Two of the four rotors on our camera aircraft turn anticlockwise, seen from above. Design their propeller: 254 mm across, about 127 mm pitch.

It sits on a motor face 14 mm across, serrated to drive the hub, over an M5 stud that stands 17.3 mm above that face. A flanged lock nut, 11.8 mm across and 7.1 mm high, clamps it, and the stud must show above the nut. The motor's top, 37 mm across, begins 1.2 mm below the face, and the blades must not touch it.

At full power it turns at 14,000 rpm, lifts 40 N and takes 0.66 N m. Balance matters, because a gyro and a camera share the frame. Pilots break propellers often and change them in the field. Build quantity is 10,000 a year.

Thin twisted blades in this number mean injection moulding, in PA6-GF30 for stiffness. Three blades share the 40 N.

The root decides the thickness. A blade of about 4.5 g at a mean 54 mm pulls with 0.0045 × 0.054 × 1,466² = 520 N, or 16 MPa over the root's 33 mm². Its 13 N of lift, about 78 mm outside the root, adds roughly 80 MPa at 3.6 mm thick. That is close to what this nylon bears once it has taken up moisture, so it needs a spin test. From there the blade thins to 1 mm at the tip. It is widest about a third of the way out, and stays above the motor's face.

The hub is 18 mm across and 8 mm high, which leaves 2.2 mm of stud above the nut. Grooves 2.5 mm deep in both faces core it out, so that the thick middle doesn't sink. They start at 12.2 mm diameter, just outside the nut's flange, so the clamped part stays solid. The bore is 5.03 mm, a close fit on the stud, for balance.

The hub's wall narrows by 1° upwards between and above the blades. Under each blade only the lower half of the mould can form that wall, and there the same taper would catch it by up to 0.1 mm. So the wall under the blades narrows by 1° towards the motor instead, which takes up to 0.2 mm off it. This relief stops just below the root's fillet, so that the fillet stays whole. About 0.01 mm is left to catch there, less than the hub shrinks away from the steel.

CAD program (CadQuery, mm):

```python
"""Anticlockwise propeller."""

import math
import cadquery as cq

LEAD_IN = 0.3  # where a screw or shaft enters a hole
PROP_D, BLADES = 254, 3
HUB_D, HUB_H, HUB_DRAFT = 18, 8, 1
HUB_BORE = 5.03  # reamed for the M5 stud
HUB_GROOVE, HUB_GROOVE_DEPTH, HUB_GROOVE_R = (12.2, 15), 2.5, 0.5
HUB_RELIEF_H = 6  # where the wall's two tapers would meet, above the relief
HUB_RELIEF = [  # y, z under a blade, just below its root's fillet; the high side leans, so that the mould's halves shut on a slant
    (-5.7, 0), (7, 0), (6.4, 5.4), (6, 4.7), (5.2, 3.9), (3.7, 3.1), (1.5, 2.2), (-1.5, 1.2), (-5.6, 0.1),
]
BLADE = [  # radius; leading edge y, z; trailing edge y, z; thickness
    (4, 5.5, 5.3, -4.5, 1.7, 3.6),
    (12, 7.2, 7.3, -5.8, 1.1, 3.6),
    (22, 8.6, 9.1, -7.8, 0.6, 3.4),
    (32, 9.5, 9.7, -9.3, 0.7, 3.1),
    (43, 10.2, 9.5, -9.6, 1.2, 2.8),
    (58, 10.8, 8.6, -8.3, 1.8, 2.4),
    (76, 10.8, 7.3, -6.5, 2.4, 2),
    (94, 9.6, 6.2, -4.9, 2.8, 1.7),
    (108, 7.7, 5.3, -3.7, 3, 1.4),
    (118, 5.7, 4.6, -2.9, 3.2, 1.2),
    (124, 3.7, 4.1, -2.5, 3.3, 1.1),
    (PROP_D / 2, 1, 3.7, -2.1, 3.3, 1),
]
BLADE_CAMBER, BLADE_EDGE, BLADE_ROOT_R = 0.04, 0.7, 0.6


def turned(profile):
    """A round piece from its half section (radius, z)."""
    return cq.Workplane("XZ").polyline(profile).close().revolve(360, (0, 0, 0), (0, 1, 0))


def per_blade(shape):
    """Copies of a shape, one for each blade."""
    return cq.Workplane("XY").polarArray(0, 0, 360, BLADES).eachpoint(lambda place: shape.moved(place))


def camber_point(row, share, lift=0):
    """A point on a blade section's mean line, at that share of the chord from the leading edge."""
    radius, y0, z0, y1, z1, _ = row
    return cq.Vector(radius, y0 + (y1 - y0) * share, z0 + (z1 - z0) * share + 4 * BLADE_CAMBER * (y0 - y1) * share * (1 - share) + lift)


def blade_section(row):
    half = lambda share: math.sqrt(share) * (1.3 * (row[5] - 0.6 * BLADE_EDGE) * (1 - share) + BLADE_EDGE / 2)
    steps = [step / 6 for step in range(-6, 7)]
    points = [camber_point(row, step**2, math.copysign(half(step**2), step)) for step in steps]
    tip = camber_point(row, 1 + BLADE_EDGE / 3 / (row[1] - row[3]))
    rounded_edge = cq.Edge.makeSpline([points[-1], tip, points[0]], parameters=[0, 1, 2])
    return cq.Wire.assembleEdges([cq.Edge.makeSpline(points, parameters=steps), rounded_edge])


def blade():
    return cq.Solid.makeLoft([blade_section(row) for row in BLADE])


def hub_hollows():
    """The bore and the two grooves that core out the hub."""
    inner, outer = HUB_GROOVE[0] / 2, HUB_GROOVE[1] / 2
    groove = (
        turned([(inner, 0), (inner + 0.1, HUB_GROOVE_DEPTH), (outer - 0.1, HUB_GROOVE_DEPTH), (outer, 0)])
        .faces(">Z")
        .edges()
        .fillet(HUB_GROOVE_R)
    )
    wall, mouth = HUB_BORE / 2, HUB_BORE / 2 + LEAD_IN
    bore = turned([(0, 0), (mouth, 0), (wall, LEAD_IN), (wall, HUB_H - LEAD_IN), (mouth, HUB_H), (0, HUB_H)])
    return bore, groove.mirror("XY").translate((0, 0, HUB_H)), groove


def hub_relief():
    """What is cut from the hub's wall under a blade, so that it narrows towards the motor and leaves the mould's lower half."""
    taper = HUB_RELIEF_H * math.tan(math.radians(HUB_DRAFT))
    core = cq.Solid.makeCone(HUB_D / 2 - 2 * taper, HUB_D / 2 - taper, HUB_RELIEF_H)
    return cq.Workplane("YZ").polyline(HUB_RELIEF).close().extrude(HUB_D / 2 + 1).cut(cq.Workplane(obj=core))


def make_anticlockwise_propeller():
    hub = cq.Solid.makeCone(HUB_D / 2, HUB_D / 2 - HUB_H * math.tan(math.radians(HUB_DRAFT)), HUB_H)
    propeller = (
        cq.Workplane(obj=hub)
        .union(per_blade(blade()))
        .edges("not (%LINE or %CIRCLE)")
        .edges(cq.selectors.BoxSelector((-HUB_D, -HUB_D, 0), (HUB_D, HUB_D, HUB_H)))  # the blades' roots
        .fillet(BLADE_ROOT_R)
        .cut(per_blade(hub_relief().val()))
    )
    for hollow in hub_hollows():
        propeller = propeller.cut(hollow)
    return propeller


result = make_anticlockwise_propeller()
```
